Body of an open-top socket for 32-lead chips. Datum: socket centre on the board's top face; mm.
- Contacts: 32, pressed in from above. Shanks 0.3 x 1.4, barbs 1.52 wide, gripped below z 4, flexing above. Collars land at z 6.1; tails reach z -3. Pitch 1.27: seven per end, alternately at x ±7.7 and ±6.1; nine per side, at y ±4.85 and ±3.35.
- Ejector: rests at z 10.4, rises 3.5 to a stop. Legs within 6.4 x 3.9; hooks 0.55 out at ±(3.3, 0.95), tops z 1.8.
- Levers: 1.2 thick, swinging diagonally on parallel 1 x 8 pins at (-7.9, 6.65) and (7.9, -6.65), z 8.8.
- Springs: diameter 2.5, feet at z 6.1, at ±(8.8, 7.55).
- Frame: 22.9 x 20.4 inside, its (-x, +y) corner cut by 1.39 at 45°, slides 1.6, stops at z 6.3; eight hooks, 2.1 wide, bear at z 4.3, noses at (±10.95, ±7.05) and (±8.3, ±9.7).
- Board: 0.6 high joints; 1.4 hole at (9.9, -5.45).
- 30 N press, soldering heat, 10,000 yearly.

Thirty-two cells and several guides in one piece, at this volume, mean injection moulding. PEI stands the soldering heat and takes the barbs.

Each cell is 0.7 x 1.65 mm at its floor and funnels into a 0.3 x 1.4 mm slot below z 4. The slot grips the shank, and the wider cell lets it flex. The staggered rows leave about 0.8 mm of wall between cells.

A central tower with a 6.6 x 4.1 mm bore guides the ejector and carries it at z 10.4. Four corner blocks guide the frame with 0.1 mm a side. They hold the spring wells and the 1.5 mm lever slots, and they are cored from below. The pin holes are 0.98 mm for a press fit, and being parallel they need only one slide. Side walls stop the frame at z 6.3.

Feet lift the underside to 1.7 mm, clear of the joints. The peg reaches z -3.8, so it finds its hole before the tails find theirs.

The part in CadQuery (millimetres):

```python
"""Base."""

import math

import cadquery as cq

PITCH, NOSE_X, NOSE_Y = 1.27, 6.7, 5.45
STROKE, PLAY, ROOM, LEAD, DRAFT = 1.6, 0.1, 0.15, 0.3, 0.5
FRAME_U = 5.8
KEY = 2
CORNER_R = 0.5
SKIRT_Z = 7.9
BOTTOM_Z = 1.7
LEG_U = 1.6
WINDOW_L = 2.1
HOOK_U = 4.25
HOOK_Z = 4.3
SEAT_Z = 11.6
PLATE_T = 1.2
PORT_Y = 0.95
PORT_L = 1.8
LIFT = 3.5
BARB = 0.55
BARB_Z = 1.8
PIVOT_U, PIVOT_Z, AXLE_D, AXLE_L, AXLE_GRIP = 1.2, 8.8, 1, 8, 0.02  # the frame's walls also shut the pins in
LEVER_T = 1.2
BASE_U, SIDE_U, SIDE_T, SIDE_END_U = 4.65, 5.75, 1.3, -0.1
FLOOR_Z, CORE_Z, DECK_Z, BLOCK_Z, BLOCK_U, CORE_D, BANK = 3.5, 4.8, 6.1, 10.2, -0.5, 2.2, 1.6
TOWER_L, TOWER_W, BORE_L, BORE_W = 9, 5.9, 6.6, 4.1
NOTCH_L, NOTCH_W, NOTCH_Z, MOUTH = 2.3, 1.6, 8.6, 2.4
FOOT_X, FOOT_Y, FOOT_L, FOOT_W, PEG_D, PEG_L = 9.9, 5.45, 2, 1.6, 1.2, 3.8
CELL_L, CELL_W, CELL_Z, GATE_FLAT = 0.7, 1.65, 4.6, 1
STRIP_T = 0.3
NECK_U = 1
INNER_U = -2.1
MIDDLE_U = -0.6
OUTER_U = NECK_U
ROOT_Z = 4
SHANK_W = 1.4
SPRING_U = 2.1
WELL_D = 2.8
PLATE_Z = SEAT_Z - PLATE_T
SIDE_Z = SKIRT_Z - STROKE


def place(x, y, angle=0):
    """A place in plan, turned about z."""
    return cq.Location((x, y, 0), (0, 0, 1), angle)


SIDES = [(place(0, 0, angle) * place(reach, 0), *rest) for angle, (reach, *rest) in
         zip((180, 90, 0, 270), 2 * [(NOSE_X, NOSE_Y, 7, OUTER_U), (NOSE_Y, NOSE_X, 9, INNER_U)])]
ROUND = [(side * place(0, PITCH * (count // 2 - i)), row) for side, _, count, row in SIDES for i in range(count)]
ROOTS = [at * place(MIDDLE_U if i % 2 else row, 0) for i, (at, row) in enumerate(ROUND)]


def corners(u):
    """The four corners at an offset, x along the diagonal. The first is the cut one."""
    return [place(sx * (NOSE_X + u), sy * (NOSE_Y + u), angle)
            for sx, sy, angle in [(-1, 1, 135), (1, 1, 45), (1, -1, -45), (-1, -1, -135)]]


def legs(u):
    """Two places on each side, in line with the frame's legs."""
    return [side * place(u, way * (half + LEG_U)) for side, half, *_ in SIDES for way in (1, -1)]


def span(u):
    return 2 * (NOSE_X + u), 2 * (NOSE_Y + u)


def outline(u):
    """The socket's plan at an offset, with the cut corner that shows how the chip lies."""
    x, y = NOSE_X + u, NOSE_Y + u
    key = KEY - (2 - math.sqrt(2)) * (FRAME_U - u)
    points = [(-x, -y), (x, -y), (x, y), (key - x, y), (-x, y - key), (-x, -y)]
    return cq.Sketch().polygon(points).vertices().fillet(CORNER_R)


def level(z):
    return cq.Workplane("XY", origin=(0, 0, z))


def copies(shape, places):
    return cq.Workplane("XY").pushPoints(places).eachpoint(lambda at: shape.moved(at))


def hanging(plan, top, bottom):
    """A plan extruded downward, narrowing as it goes."""
    prism = cq.Workplane("XY").placeSketch(plan).extrude(top - bottom, taper=DRAFT)
    return prism.mirror("XY", (0, 0, top / 2))


def contact_cell():
    """The room for a contact's root: a cell, which narrows into the slot for the barbed shank."""
    height = DECK_Z - CELL_Z
    spread = 2 * height * math.tan(math.radians(DRAFT))
    funnel = (
        level(ROOT_Z).rect(STRIP_T, SHANK_W)
        .workplane(offset=CELL_Z - ROOT_Z).rect(CELL_L, CELL_W)
        .loft()
    )
    room = (
        level(CELL_Z).rect(CELL_L, CELL_W)
        .workplane(offset=height).rect(CELL_L + spread, CELL_W + spread)
        .loft()
    )
    slot = level(0).rect(STRIP_T, SHANK_W).extrude(ROOT_Z)
    return funnel.union(room).union(slot)


def underside_cores():
    """The base's hollows: for the ejector's hooks, in the corner blocks and for the frame's hooks."""
    return (
        level(BOTTOM_Z)
        .pushPoints([(BORE_L / 2, PORT_Y), (-BORE_L / 2, -PORT_Y)])
        .rect(2 * (BARB + LEAD), PORT_L + ROOM)
        .extrude(BARB_Z + LIFT - BOTTOM_Z, taper=DRAFT)
        .rarray(*span(LEG_U), 2, 2)
        .circle(CORE_D / 2)
        .extrude(CORE_Z - BOTTOM_Z, taper=DRAFT)
        .pushPoints(legs(BASE_U))
        .rect(2 * (BASE_U - HOOK_U + ROOM), WINDOW_L + ROOM)
        .extrude(HOOK_Z - BOTTOM_Z, taper=DRAFT)
    )


cell = contact_cell()
plan = (
    outline(BASE_U)
    .push([corners(BASE_U)[1]])  # a flat keeps the gate's scar off the frame
    .rect(GATE_FLAT, 2 * GATE_FLAT, mode="s")
)
base = level(BOTTOM_Z).placeSketch(plan).extrude(BLOCK_Z - BOTTOM_Z, taper=DRAFT)

# The contacts' room leaves four corner blocks, which guide the frame
room = (
    cq.Sketch()
    .rect(span(BLOCK_U)[0], span(FRAME_U)[1])
    .rect(span(FRAME_U)[0], span(BLOCK_U)[1])
    .clean()
)
base = base.cut(hanging(room, BLOCK_Z, FLOOR_Z))

# Side walls, on which the frame's skirts land
wall_x, wall_y = NOSE_X + SIDE_U - SIDE_T / 2, NOSE_Y + SIDE_U - SIDE_T / 2
walls = (
    level(BOTTOM_Z)
    .pushPoints([(-wall_x, 0), (wall_x, 0)])
    .rect(SIDE_T, span(SIDE_END_U)[1])
    .pushPoints([(0, -wall_y), (0, wall_y)])
    .rect(span(SIDE_END_U)[0], SIDE_T)
    .extrude(SIDE_Z - BOTTOM_Z, taper=DRAFT)
)
base = base.union(walls)

# The deck has a cell for each contact
deck = (
    level(FLOOR_Z)
    .rect(span(OUTER_U + BANK)[0], span(MIDDLE_U + BANK)[1])
    .extrude(DECK_Z - FLOOR_Z, taper=DRAFT)
)
base = base.union(deck).cut(copies(cell.val(), ROOTS))

# The tower guides and seats the ejector
tower = level(DECK_Z).rect(TOWER_L, TOWER_W).extrude(PLATE_Z - DECK_Z, taper=DRAFT)
bore = cq.Sketch().rect(BORE_L, BORE_W)
base = base.union(tower).cut(hanging(bore, PLATE_Z, BOTTOM_Z))

# Room for the levers, their pins and the springs
notches = (
    cq.Sketch()
    .push([(TOWER_L / 2, -TOWER_W / 2), (-TOWER_L / 2, TOWER_W / 2)])
    .rect(2 * NOTCH_L, 2 * NOTCH_W)
)
base = base.cut(hanging(notches, PLATE_Z, NOTCH_Z))
wells = (
    cq.Sketch()
    .push([at * place(BASE_U, 0) for at in corners(BLOCK_U)[::2]])
    .rect(2 * BASE_U, LEVER_T + 2 * ROOM)
    .push(corners(BLOCK_U)[::2] + corners(BASE_U)[::2])
    .rect(MOUTH, MOUTH)
    .push(corners(SPRING_U)[1::2])
    .circle(WELL_D / 2)
    .clean()
)
base = base.cut(hanging(wells, BLOCK_Z, DECK_Z))
axle = (
    cq.Workplane("XZ", origin=(0, 0, PIVOT_Z))
    .circle((AXLE_D - AXLE_GRIP) / 2)
    .extrude(AXLE_L / 2, both=True)
)
base = base.cut(copies(axle.val(), corners(PIVOT_U)[::2]))
base = base.cut(underside_cores())

# Four feet. The peg on one enters the board before the tails, and only the right way round.
feet = (
    cq.Sketch()
    .push([(x, y) for x in (-FOOT_X, FOOT_X) for y in (-FOOT_Y, FOOT_Y)])
    .rect(FOOT_L, FOOT_W)
)
base = base.union(hanging(feet, BOTTOM_Z, 0))
peg = cq.Workplane(
    obj=cq.Solid.makeCone(
        (PEG_D - PLAY) / 2, PEG_D / 2, PEG_L, cq.Vector(FOOT_X, -FOOT_Y, -PEG_L), cq.Vector(0, 0, 1)
    )
)
base = base.union(peg.faces("<Z").edges().chamfer(LEAD))

result = base
```
